Four thrusters of an underwater vehicle hang from flat struts, and this part holds each one: 800 a year, in sea water. The thruster's body is a 41 mm cylinder that must slide in lengthwise. The strut is 18 mm wide along the thruster, with edges rounded to 2.5 mm that leave 13 mm flat; its face lies 50.4 mm from the thruster's axis, and its fixing point is 14.4 mm to one side; on half the thrusters it is to the other side. At that point two M4 screws come through, 9 mm apart along the axis, and two M3 screws, 13 mm apart across it. Two M4 screws hold the body, 13 mm from the strut's middle toward the propeller and 35° either side of the point opposite the strut. Thrust is 33 N both ways.

One moulding should serve both sides. I make it symmetrical about its middle, so it can be turned end for end, and drill two pairs of body holes, 13 mm either side of the middle.

A ring 36 mm long takes the body. Its bore is 41.1 mm at the middle and opens 0.75° toward both ends, because the mould parts there; the body slides in freely. Two 3.2 mm webs, as thick as the ring's wall, lead to a foot 22 mm wide and 6 mm thick, which houses stainless threaded inserts for the M4 and M3 screws.

33 N at 50.4 mm is 1.7 N·m. With the foot flat on the strut and rocking on the edge of the strut's 13 mm flat, the harder-loaded M4 insert holds about 145 N. The webs stand edge-on to that load, 36 mm deep, and see little stress. Straight from the mould the foot would not lie flat: its face is drafted 0.6° both ways from the middle, so it would stand on a ridge with 0.07 mm of air at the edges of the strut's flat, rock as the thrust reverses, and load one M4 insert with up to 370 N. So I mould the foot 0.3 mm too thick and mill it down to 6 mm before the inserts go in. That takes 0.1 mm even off its ends, and leaves the face flat over all its 36 mm. PA6-GF30 is stiff and free of corrosion. The gate is at the foot, and the screw and insert holes are drilled in a jig.

The part in build123d (millimetres):

```python
"""Thruster pylon. z runs along the thruster's axis, away from the propeller; y points to the strut, whose middle is at z = 30."""

import math
from build123d import *

sin, cos, tan = (lambda a, f=f: f(math.radians(a)) for f in (math.sin, math.cos, math.tan))
CUT = Mode.SUBTRACT
SIDES = (1, -1)  # either side of a middle
DRAFT = 0.6
RAIL_X, RAIL_Z, LEAN = 194, 130, 25
RAIL = (25, 15, 7)  # width, height, corner
PYLON_PITCH = 13  # of the two countersunk screws that hold a pylon on its strut
STRUT = (6, 18, 2.5)
STRUT_PITCH = 9
SURGE_X, SURGE_Z = 180, 66
RING_Z, RING_L, RING_BORE, RING_D = 30, 36, 41.1, 47.5
POD_SCREW_Z = 17
POD_SCREWS = (235, 305)
PYLON_FOOT = 6
PYLON_W = 22
SEAT_STOCK = 0.3  # milled off the foot's face, as the draft leaves a ridge across its middle


def drafted(d, z0, z1, angle=DRAFT):
    """A round boss or pin that is d across at z0 and narrows toward z1."""
    return Solid.make_cone(d / 2, d / 2 - abs(z1 - z0) * tan(angle), abs(z1 - z0), Plane((0, 0, z0), (1, 0, 0), (0, 0, z1 - z0)))


def pad(width, length, corner, z0, z1, angle=DRAFT):
    """A block of that size at z0, which narrows toward z1; its corners are sharp (0), rounded, or fully round (None)."""
    with BuildPart() as block:
        for z, less in ((z0, 0), (z1, abs(z1 - z0) * tan(angle))):
            w, l = width - 2 * less, length - 2 * less
            with BuildSketch(Plane.XY.offset(z)):
                if corner is None:
                    SlotOverall(max(w, l), min(w, l), rotation=90 * (l > w))
                else:
                    RectangleRounded(w, l, corner - less) if corner else Rectangle(w, l)
        loft(ruled=True)
    return block.part


def frame(origin, z_dir, x_dir=None):
    return Plane(origin=origin, x_dir=x_dir, z_dir=z_dir).location


def radial(angle, z, r):
    """On a cylinder about z, looking outward."""
    return frame((r * cos(angle), r * sin(angle), z), (cos(angle), sin(angle), 0), (0, 0, 1))


PYLON_X = (RAIL_X - SURGE_X) * cos(LEAN) - (RAIL_Z - SURGE_Z) * sin(LEAN)
PYLON_Y = (RAIL_X - SURGE_X) * sin(LEAN) + (RAIL_Z - SURGE_Z) * cos(LEAN) - RAIL[1] / 2 - STRUT[0]
RING_ENDS = (RING_Z - RING_L / 2, RING_Z + RING_L / 2)
PYLON_RING_SCREWS = [(a, z) for a in POD_SCREWS for z in (POD_SCREW_Z, 2 * RING_Z - POD_SCREW_Z)]  # the second pair serves the other side
PYLON_INSERTS = [frame((PYLON_X, PYLON_Y, RING_Z + k * STRUT_PITCH / 2), (0, 1, 0), (1, 0, 0)) for k in SIDES]
LAP_INSERTS = [frame((PYLON_X + k * PYLON_PITCH / 2, PYLON_Y, RING_Z), (0, 1, 0), (1, 0, 0)) for k in SIDES]


def web(a, b, thick, z0, z1):
    """A drafted wall from point a to point b."""
    a, b = Vector(a), Vector(b)
    return frame((a + b) / 2, (0, 0, 1), b - a) * pad((b - a).length, thick, 0, z0, z1)


def ring_bore():
    return [drafted(RING_BORE, RING_Z, end, -0.75) for end in RING_ENDS]


def pylon_moulding():
    """Ring, two webs and a foot, drafted both ways from the middle."""
    foot_y = PYLON_Y - PYLON_FOOT / 2
    with BuildPart() as pylon:
        for end in RING_ENDS:
            add(drafted(RING_D, RING_Z, end))
            add([web((x, 10), (PYLON_X + k * 5, foot_y), 3.2, RING_Z, end) for x, k in ((13, 1), (-17, -1))])
            add(Pos(PYLON_X, foot_y + SEAT_STOCK / 2) * pad(PYLON_W, PYLON_FOOT + SEAT_STOCK, 1.5, RING_Z, end))
        add(ring_bore(), mode=CUT)
    return pylon.part


with BuildPart() as pylon:
    add(pylon_moulding())
    with Locations((PYLON_X, PYLON_Y, RING_Z)):  # the seat is milled flat before the holes are drilled
        Box(2 * PYLON_W, PYLON_FOOT, 2 * RING_L, align=(Align.CENTER, Align.MIN, Align.CENTER), mode=CUT)
    with Locations(*[radial(a, z, RING_D / 2) for a, z in PYLON_RING_SCREWS]):
        Cylinder(2.25, 10, mode=CUT)
    with Locations(*PYLON_INSERTS):
        Hole(2.5, PYLON_FOOT + 3)
    with Locations(*LAP_INSERTS):
        Hole(2, PYLON_FOOT - 1)

result = pylon.part
```
